The floor under the driver's feet on a ride-on scrubber. It lies on a water tank of 6 mm HDPE.

- Datum: the steering column's rear face on the centreline; x runs to the rear.
- The column's foot stands on the plate from x −168 to 0, up to 115 mm to each side. Inside it a steel post passes down, from x −128 to −14 and 65 mm to each side.
- M6 threads in the tank: (−132, ±142), (−11, ±226), (253, ±238).
- The pedal, on the right, has M6 screws at (73, 158) and (73, 202). Its lead, with a 10 mm gland, goes down at (−32, 180), into a groove in the tank's top, 32 mm wide and 7 mm deep, that leads to the steering's opening.
- Behind the feet a curved wall rises at x 276 on the centreline, with an 18 mm radius at its foot. The tank's top is flat to 260 mm each side from x 173 rearward. Ahead of that it narrows to 242 mm at x −145, where its front corners are rounded by 128 mm.
- The steering's opening goes through the tank from x −131 to 58, 70 mm to each side. Its rim is rounded by 10 mm.
- A 100 kg driver steps on with one foot.
- Wet shoes, 5 to 40 °C. 500 a year.

The tank's own wall would give under a heel. A 3 mm stainless sheet is about 30 times as stiff (200 × 3³ against 0.8 × 6³) and spreads the load. Behind the column it bridges the end of the steering's opening, 160 mm wide and 70 mm long with the rounded rim, and rests on three sides. Under 1000 N on a heel 60 mm wide, the bending moment at its free edge is about 210 N mm per mm of width, which gives 6 × 210 / 3² = 140 MPa. Stainless steel 304 yields at 210 MPa, so it holds. It needs no paint, which wet shoes would soon wear off. Its face is smooth, and wet shoes slip on smooth steel: bare, the plate isn't safe to step on. Strips of grit-faced anti-slip tape for wet floors, 50 mm wide and at most 50 mm apart, are therefore stuck to the degreased steel wherever a foot can land. They stop short of the column's foot and the pedal, which stand on the steel itself, and stay 15 mm from each screw's centre, as its washer slides when the tank grows. Shoes wear the grit off in time, and worn strips have to be replaced. The grip still has to be tested.

HDPE grows far more than steel as it warms, and mouldings vary in size. All eight screws therefore pass through slots of 13 × 8 mm that point at the middle of the screw pattern. The tank can grow outward without buckling the plate.

The plate is 504 mm wide and 439 mm long. A notch, 140 mm wide and open to the front, lets it go round the post, 5 mm clear on each side. The column's foot hides the notch's edges. The rear edge is curved like the wall and stops about 18 mm short of it, clear of the radius. A 16 mm hole takes the pedal's lead.

The model, in OpenSCAD:

```openscad
// Footplate. x runs to the rear from the rear axle, so the brief's datum lies at x = -813; z is up from the plate's underside.

$fn = 96;

FRONT_X = -552;
FLOAT_SLOT = [13, 8];  // for M6 screws into the mouldings, which grow with warmth; a large washer covers it
FOOT_SHEET = 3;
FOOT_SCREWS = [for (p = [[-945, 142], [-824, 226], [-560, 238]], way = [-1, 1]) [p[0], way * p[1]]];
PEDAL_AT = [-770, 180];
PEDAL_SCREWS = [for (y = [-22, 22]) PEDAL_AT + [30, y]];
PEDAL_LEAD = PEDAL_AT - [75, 0];
LEAD_HOLE_D = 16;
POST_ROOM = 66;
ARC_STEPS = 48;  // facets in each rounded corner

// An outline that is symmetric about its first axis, from one half.
function both(points) = [
    each points,
    for (k = [len(points) - 1 : -1 : 0])
        if (points[k][1] != 0) [points[k][0], -points[k][1], points[k][2]]
];

function unit(v) = v / norm(v);

// The points of an arc of this radius that rounds corner p between its neighbours.
function rounded(before, p, after, radius) =
    let (
        a = unit(p - before),
        b = unit(after - p),
        turn = atan2(a[0] * b[1] - a[1] * b[0], a * b),
        side = sign(turn) * radius,
        heading = atan2(a[1], a[0]),
        centre = p - a * radius * tan(abs(turn) / 2) + side * [-a[1], a[0]]
    )
    [for (i = [0 : ARC_STEPS])
        let (t = heading + turn * i / ARC_STEPS)
        centre + side * [sin(t), -cos(t)]];

// A face through corners [u, v, radius].
module outline(points) {
    n = len(points);
    corners = [for (p = points) [p[0], p[1]]];
    polygon([
        for (k = [0 : n - 1])
            each points[k][2] > 0
                ? rounded(corners[(k + n - 1) % n], corners[k], corners[(k + 1) % n], points[k][2])
                : [corners[k]]
    ]);
}

module slot(size) {
    hull()
        for (way = [-1, 1])
            translate([way * (size[0] - size[1]) / 2, 0])
                circle(d = size[1]);
}

// Slots that point at the middle of these screws, along which a moulding shrinks more or less.
module float_slots(points) {
    xs = [for (p = points) p[0]];
    ys = [for (p = points) p[1]];
    middle = [min(xs) + max(xs), min(ys) + max(ys)] / 2;
    for (p = points)
        translate(p)
            rotate(atan2(p[1] - middle[1], p[0] - middle[0]))
                slot(FLOAT_SLOT);
}

// strips of anti-slip tape are stuck on top, wherever a foot can land
module plate() {
    rear = FRONT_X - 13;
    half = [
        [-815, POST_ROOM + 4, 4],
        [-972, POST_ROOM + 4, 2],
        [-953, 234, 118],
        [-640, 252, 0],
        [rear + 32, 252, 4],
        [rear + 30, 215, 0],
        [rear - 4, 0, 1100]
    ];
    linear_extrude(FOOT_SHEET)
        difference() {
            outline(both(half));
            float_slots(concat(FOOT_SCREWS, PEDAL_SCREWS));
            translate(PEDAL_LEAD)
                circle(d = LEAD_HOLE_D);
        }
}

plate();
```
